A hand-held remote control for a garden robot needs the lower half of its case. Measure from the centre of the back face, in mm.

The upper half is 156 by 62 with 6 mm corners, and the two meet at 9 up. A circuit board, 148 by 54 and 1.6 thick, lies with its underside at 9.6, pressed down by rubber keys from above, so it must not sag between its screws. The screws are 2.2 × 8, at x −50 and 41 on the centre line; they pass through this part and the board into the upper half. Parts under the board need 7 of height. The remote is held in one hand, dropped on paving now and then, and opened to change its coin cell. 10,000 a year.

Drops and a screwed seam suit ABS, injection moulded with a 1.8 mm wall. That leaves 7.8 mm under the board. The sides lean 1° and the back edges are rounded by 2.5 mm for the hand.

Two posts rise to the board at 9.6. Each is hollow from the back with a 5 mm well, so the screw's head sinks deep and the 8 mm screw reaches through the board into the upper half. Only 2 mm of plastic is clamped.

Two posts on the centre line would let the board's long edges give under a thumb. Four pairs of short ribs along the sides carry those edges at the same height, 9.6. Wider ribs under them, ending just below the seam, tie them to the wall. All of it draws straight out of a two-part mould.

The part in CadQuery (millimetres):

```python
"""Remote bottom."""

import math
import cadquery as cq

DRAFT = 1
RIB_DRAFT = 0.6
SIDES = (-1, 1)  # left, right
BOARD_T = 1.6
KEY_H = 5
REMOTE = (156, 62, 18)
REMOTE_WALL = 1.8
REMOTE_SCREWS = ((-50, 0), (41, 0))


def tan(degrees):
    return math.tan(math.radians(degrees))


def post(x, y, root, tip, d, draft=DRAFT):
    """A round boss or core pin from height root to tip, d across at its tip."""
    height = tip - root
    return cq.Workplane(obj=cq.Solid.makeCone(d / 2 + height * tan(draft), d / 2, height, cq.Vector(x, y, root)))


def rib(a, b, root, tip, t=2, draft=RIB_DRAFT):
    """A straight rib from a to b, t thick at its tip."""
    a, b, grow = cq.Vector(*a), cq.Vector(*b), 2 * abs(tip - root) * tan(draft)
    length = (b - a).Length
    return (
        cq.Workplane(cq.Plane((a + b) * 0.5 + cq.Vector(0, 0, root), b - a, cq.Vector(0, 0, 1)))
        .rect(length + grow, t + grow)
        .workplane(offset=tip - root)
        .rect(length, t)
        .loft(ruled=True)
    )


REMOTE_SEAM = REMOTE[2] / 2
REMOTE_BOARD_Z = REMOTE[2] - REMOTE_WALL - KEY_H - BOARD_T


def remote_form(inset, way):
    """One half of the case as a solid: way is 1 for the top, -1 for the bottom."""
    outline = (
        cq.Sketch()
        .rect(REMOTE[0] - 2 * inset, REMOTE[1] - 2 * inset)
        .vertices()
        .fillet(6 - inset)
        .reset()
    )
    return (
        cq.Workplane("XY", origin=(0, 0, REMOTE_SEAM - way * inset))
        .placeSketch(outline)
        .extrude(way * REMOTE_SEAM, taper=DRAFT)
        .faces(">Z" if way > 0 else "<Z")
        .edges()
        .fillet(2.5 - inset)
    )


bottom = remote_form(0, -1).cut(remote_form(REMOTE_WALL, -1))
for x, y in REMOTE_SCREWS:
    bottom = bottom.union(post(x, y, 1, REMOTE_BOARD_Z, 8.4))
    bottom = bottom.cut(post(x, y, -1, REMOTE_BOARD_Z - 2, 5))
for x in (-60, -20, 20, 60):  # ribs that carry the board
    for s in SIDES:
        bottom = bottom.union(
            rib((x, s * (REMOTE[1] / 2 - 7)), (x, s * (REMOTE[1] / 2 - 1.2)), 1, REMOTE_SEAM - 0.2, 1.2)
        )
        bottom = bottom.union(
            rib((x, s * (REMOTE[1] / 2 - 6.5)), (x, s * (REMOTE[1] / 2 - 3)), 2, REMOTE_BOARD_Z, 1.1)
        )
screw_holes = (
    cq.Workplane("XY", origin=(0, 0, REMOTE_BOARD_Z))
    .pushPoints(REMOTE_SCREWS)
    .circle(1.25)
    .extrude(3, both=True)
)

result = bottom.cut(screw_holes)
```
